A stepper motor moves a plate sealer's drawer 158 mm in and out through a rack. We need the gear on its shaft.

All heights are in mm above the bed on which the motor hangs. The 5 mm shaft comes up through a 6 mm hole and ends at 12; a flat, 2 mm from the axis, runs its whole exposed length. The acetal rack is module 1 with a 20° pressure angle. Its teeth stand between 8.5 and 16.5, and its pitch line passes 9 mm from the shaft's axis. The tray's underside is at 16.5. Heads of the rack's screws, between 5.5 and 8.5, pass 11.2 mm from the axis.

The motor gives at most 0.25 N m. Liquid may drip from the tray, and must not run down the shaft hole. Plan for 1,000 gears a year, running dry.

At module 1, a pitch radius of 9 mm means 18 teeth. That is just above the 17 or so at which a 20° hobbed gear starts to be undercut.

I turn the blank from C360 brass, which cuts cleanly and runs dry against acetal, then hob the teeth. The hub is 15 mm across and the tooth roots 15.5 mm, so the hob can run out over the hub. Teeth are 0.05 mm thinner than nominal, for running clearance.

The gear is 15 mm high and sits 0.5 mm above the bed. Its upper 7.5 mm is toothed, and 7 mm of that meets the rack. The push is 0.25 / 0.009 = 28 N, or 28 / (7 × 1 × 0.3) = 13 MPa at the tooth root.

The hub overlaps the shaft hole by 4.5 mm all round and sheds drops that run down its outside. A bore open at the top would let drops in as well: the gear ends 3.5 mm above the shaft, and a drop that fell in could run down past the flat into the shaft hole. So the bore is blind, 12.5 mm deep from the hub's end. That leaves 1 mm free above the shaft, then 2.5 mm of brass, of which the drill's point takes 1.5 mm. The blank stays on its bar for hobbing and is parted off at the gear's top, so no arbor has to pass through it. An M3 set screw through the hub, below the rack, grips the shaft's flat.

CAD program (build123d, mm):

```python
"""Pinion."""

from math import acos, cos, pi, radians, sin, tan
from build123d import *

RIGHT = (1, 0, 0)
ON, UNDER = (Align.CENTER, Align.CENTER, Align.MIN), (Align.CENTER, Align.CENTER, Align.MAX)
CUT = Mode.SUBTRACT


def facing(way, points):
    return [Location(Plane(p, z_dir=way)) for p in points]


module = 1
teeth = 18
backlash = 0.1
pinion_r = module * teeth / 2
pinion_high = 15
pinion_screw_z = 3.5
hub_d, hub_high, shaft_d = 15, 7.5, 5
bore_deep = 12.5  # blind, so that no drops fall in; the shaft fills 11.5 of it


def holes(d, places, deep=None):
    with Locations(*places):
        Hole(d / 2) if deep is None else Cylinder(d / 2, deep, align=UNDER, mode=CUT)


base_r, tip_r, root_r = pinion_r * cos(radians(20)), pinion_r + module, pinion_r - 1.25 * module
involute = lambda r: tan(acos(base_r / r)) - acos(base_r / r)
angle = lambda r: (pi * module - backlash) / (4 * pinion_r) + involute(pinion_r) - involute(max(r, base_r))
root, *flank = [(r * cos(angle(r)), r * sin(angle(r))) for r in (root_r, base_r, pinion_r, tip_r)]
with BuildPart() as pinion:
    Cylinder(hub_d / 2, hub_high, align=ON)
    with BuildSketch(mode=Mode.PRIVATE) as tooth:
        with BuildLine():
            side = [Polyline((0, 0), root, flank[0]), ThreePointArc(*flank)]
            mirror(side, Plane.XZ)
            RadiusArc(flank[2], (flank[2][0], -flank[2][1]), tip_r)
        make_face()
    with BuildSketch(Plane.XY.offset(hub_high)):
        Circle(root_r)
        with PolarLocations(0, teeth):
            add(tooth.sketch)
    extrude(amount=pinion_high - hub_high)
    Cylinder(shaft_d / 2, bore_deep, align=ON, mode=CUT)
    holes(3, facing(RIGHT, [(hub_d / 2, 0, pinion_screw_z)]), hub_d / 2)

result = pinion.part
```
